This part connects a dial pressure gauge to its pipe and carries everything inside. Datum: stem axis and back plane of the case; z runs to the dial, y up.

- Port: ISO 228 G1/2 B, stem from z -36 to -16; 6 × 3 mm spigot, 17.5 mm sealing face.
- 22 mm spanner square between stem and case.
- Case: inner face at z 3.8, M3.5 screws at (±4.5, -15.3).
- Movement plate: back at z 13.5, lowest edge y -29.5; M3 screws at (±5, -21.5); 2.45 mm pegs, 0.6 high, at (0, -10.5) and (0, -25.5).
- Pressure tube: flat oval 14 × 4 mm, edge radius 1.9, wide side along z. Its end is centred at (-3.5, -36.3, 12.5), entering from the left, 15° downward. It must be fed from the port.
- Water or air, 2.5 MPa, surges 3.25 MPa, 100 °C.
- Dial's back at z 25.9; case bore 97.9 mm.
- 50,000 a year.

The stem is central and the tube enters far below it, so the part is a stem with a leg and foot. Cut from a block, most of the brass would become chips. I forge CW617N on its side, with 3° of draft, then machine only the fitting faces, stem and holes.

The leg is 16 mm wide, narrower than the head. Its front is milled at z 13.5 for the movement, and the foot rises to z 22 to surround the tube. The tube's pocket leaves 0.1 mm all round for solder.

A 3.7 mm bore runs up the stem to z 7.5. A 3.2 mm drilling from the foot's underside meets it, and a 2 mm port links that to the pocket. The drilling's mouth is widened to 4 mm for a soldered plug.

The thinnest wall beside the drilling is 1.15 mm, at the case screws. At the surge it sees about 3.25 × 1.6 / 1.15 = 4.5 MPa, which is slight.

The part in CadQuery (millimetres):

```python
"""Socket."""

import cadquery as cq
from math import cos, radians, sin, tan

SHEET = 0.8
RECESS_DEPTH = 3
CASE_SCREW_D = 3.5
MOVEMENT_SCREW_D = 3
CASE_SCREWS = [(side * 4.5, -15.3) for side in (-1, 1)]
THREAD_D = 20.955
STEM_END, STEM_L, SEAL_D, SEAL_L, SPIGOT_D, SPIGOT_L = -36, 20, 17.5, 3, 6, 3
BORE = 3.7  # no finer drill reaches the passage
NECK_D, NECK_L, STEM_CHAMFER = 18, 1.5, 0.5
SQUARE, SQUARE_CORNER, SHOULDER_SLOPE = 22, 0.8, 30
DRAFT, STOCK, FORGE_R = 3, 1, 2  # forged head, leg and foot inside the case
HEAD_Z, PAD_Z, FOOT_Z, LEG_W = 10.8, 13.5, 22, 16
PAD_TOP, PAD_BOTTOM, FOOT_TOP, FOOT_BOTTOM = -7.5, -30, -30.5, -42
PASSAGE_D, PASSAGE_L, PORT_D, PLUG_SEAT, PLUG_L, SOLDER_GAP = 3.2, 41.8, 2, 4, 3.5, 0.1  # drillings
MOVEMENT_SCREWS = [(side * 5, -21.5) for side in (-1, 1)]
PEGS = [(0, -10.5), (0, -25.5)]
PEG_HOLE = 2.5
PEG_DEPTH = 1
TUBE_R = 36
TUBE_W = 14
TUBE_T = 4
TUBE_EDGE = 1.9
TUBE_Z = 12.5
TUBE_ROOT = 255
TUBE_LEAD = 6
BREAK = 0.2


def polar(radius, angle):
    return cq.Vector(radius * cos(radians(angle)), radius * sin(radians(angle)), 0)


SEAT_Z = RECESS_DEPTH + SHEET
SHOULDER_Z = STEM_END + STEM_L
PASSAGE_Z = TUBE_Z - (TUBE_W - TUBE_T) / 2
ROOT = polar(TUBE_R, TUBE_ROOT) + polar(TUBE_LEAD, TUBE_ROOT + 90)
ROOT_PLANE = cq.Plane(ROOT + cq.Vector(0, 0, TUBE_Z), xDir=(0, 0, 1), normal=polar(1, TUBE_ROOT - 90))
FLANK = (THREAD_D - NECK_D) / 2
SEAL_Z = STEM_END + SPIGOT_L
THREAD_Z = SEAL_Z + SEAL_L
CONE_R = 0.75 * SQUARE
STEM_OUTLINE = [
    (SPIGOT_D / 2 - STEM_CHAMFER, STEM_END), (SPIGOT_D / 2, STEM_END + STEM_CHAMFER),
    (SPIGOT_D / 2, SEAL_Z - BREAK), (SPIGOT_D / 2 + BREAK, SEAL_Z),
    (SEAL_D / 2 - STEM_CHAMFER, SEAL_Z), (SEAL_D / 2, SEAL_Z + STEM_CHAMFER), (SEAL_D / 2, THREAD_Z),
    (NECK_D / 2, THREAD_Z), (THREAD_D / 2, THREAD_Z + FLANK), (THREAD_D / 2, SHOULDER_Z - NECK_L - FLANK),
    (NECK_D / 2, SHOULDER_Z - NECK_L), (NECK_D / 2, SHOULDER_Z),
    (CONE_R, SHOULDER_Z + (CONE_R - NECK_D / 2) * tan(radians(SHOULDER_SLOPE)))]


def forged_leg():
    """Head, leg and foot as the dies leave them; they part at x = 0."""
    head, lean = SQUARE / 2 + STOCK, tan(radians(DRAFT))
    crown, stock, end = head * (1 + lean), STOCK + LEG_W / 2 * lean, SHOULDER_Z - STOCK
    side = [(FOOT_BOTTOM, SEAT_Z - stock), (-crown, SEAT_Z - stock), (-crown, end), (crown, end), (crown, HEAD_Z), (PAD_TOP, HEAD_Z),
            (PAD_TOP, PAD_Z + stock), (FOOT_TOP, PAD_Z + stock), (FOOT_TOP, FOOT_Z), (FOOT_BOTTOM, FOOT_Z)]
    leg = (
        cq.Workplane("YZ")
        .placeSketch(cq.Sketch().polygon(side + side[:1]).vertices().fillet(FORGE_R))
        .extrude(head, taper=DRAFT)
        .mirror("YZ", union=True)
    )
    waist = [(LEG_W / 2, 2 * FOOT_BOTTOM), (head, 2 * FOOT_BOTTOM), (head, -SQUARE / 2), (LEG_W / 2, -crown - STOCK)]
    waist_cut = (
        cq.Workplane("XY")
        .placeSketch(cq.Sketch().polygon(waist + waist[:1]).vertices("<X").fillet(FORGE_R))
        .extrude(FOOT_Z, both=True)
    )
    return leg.cut(waist_cut).cut(waist_cut.mirror("YZ"))


stem = (
    cq.Workplane("XZ")
    .polyline([(0, STEM_END), *STEM_OUTLINE, (CONE_R, SEAT_Z), (0, SEAT_Z)])
    .close()
    .revolve(360, (0, 0, 0), (0, 1, 0))
    .intersect(
        cq.Workplane("XY", origin=(0, 0, STEM_END))
        .box(SQUARE, SQUARE, SEAT_Z - STEM_END, centered=(True, True, False))
        .edges("|Z")
        .fillet(SQUARE_CORNER)
    )
)

below_seat = cq.Workplane("XY", origin=(0, 0, SEAT_Z)).rect(5 * SQUARE, 5 * SQUARE).extrude(STEM_END)
above_pad = cq.Workplane("XY", origin=(0, PAD_BOTTOM, PAD_Z)).box(
    2 * SQUARE, -FOOT_TOP, FOOT_Z, centered=(True, False, False)
)
tube_slot = (
    cq.Workplane(ROOT_PLANE)
    .placeSketch(
        cq.Sketch()
        .rect(TUBE_W + 2 * SOLDER_GAP, TUBE_T + 2 * SOLDER_GAP)
        .vertices()
        .fillet(TUBE_EDGE + SOLDER_GAP)
    )
    .extrude(2 * TUBE_LEAD)
)

result = (
    forged_leg()
    .cut(below_seat)
    .union(stem)
    .cut(above_pad)
    .copyWorkplane(cq.Workplane(cq.Plane((0, 0, STEM_END), xDir=(1, 0, 0), normal=(0, 0, -1))))
    .cskHole(BORE, BORE + 2 * BREAK, 90, PASSAGE_Z - STEM_END)
    .copyWorkplane(cq.Workplane("XZ", origin=(0, FOOT_BOTTOM, PASSAGE_Z)))
    .cboreHole(PASSAGE_D, PLUG_SEAT, PLUG_L, PASSAGE_L)
    .cut(tube_slot)
    .copyWorkplane(cq.Workplane(ROOT_PLANE))
    .pushPoints([(PASSAGE_Z - TUBE_Z, 0)])
    .hole(PORT_D, ROOT.x / ROOT_PLANE.zDir.x)
    .copyWorkplane(cq.Workplane("XY", origin=(0, 0, PAD_Z)))
    .pushPoints(CASE_SCREWS)
    .hole(CASE_SCREW_D)
    .pushPoints(MOVEMENT_SCREWS)
    .hole(MOVEMENT_SCREW_D)
    .pushPoints(PEGS)
    .hole(PEG_HOLE, PEG_DEPTH)
)
```
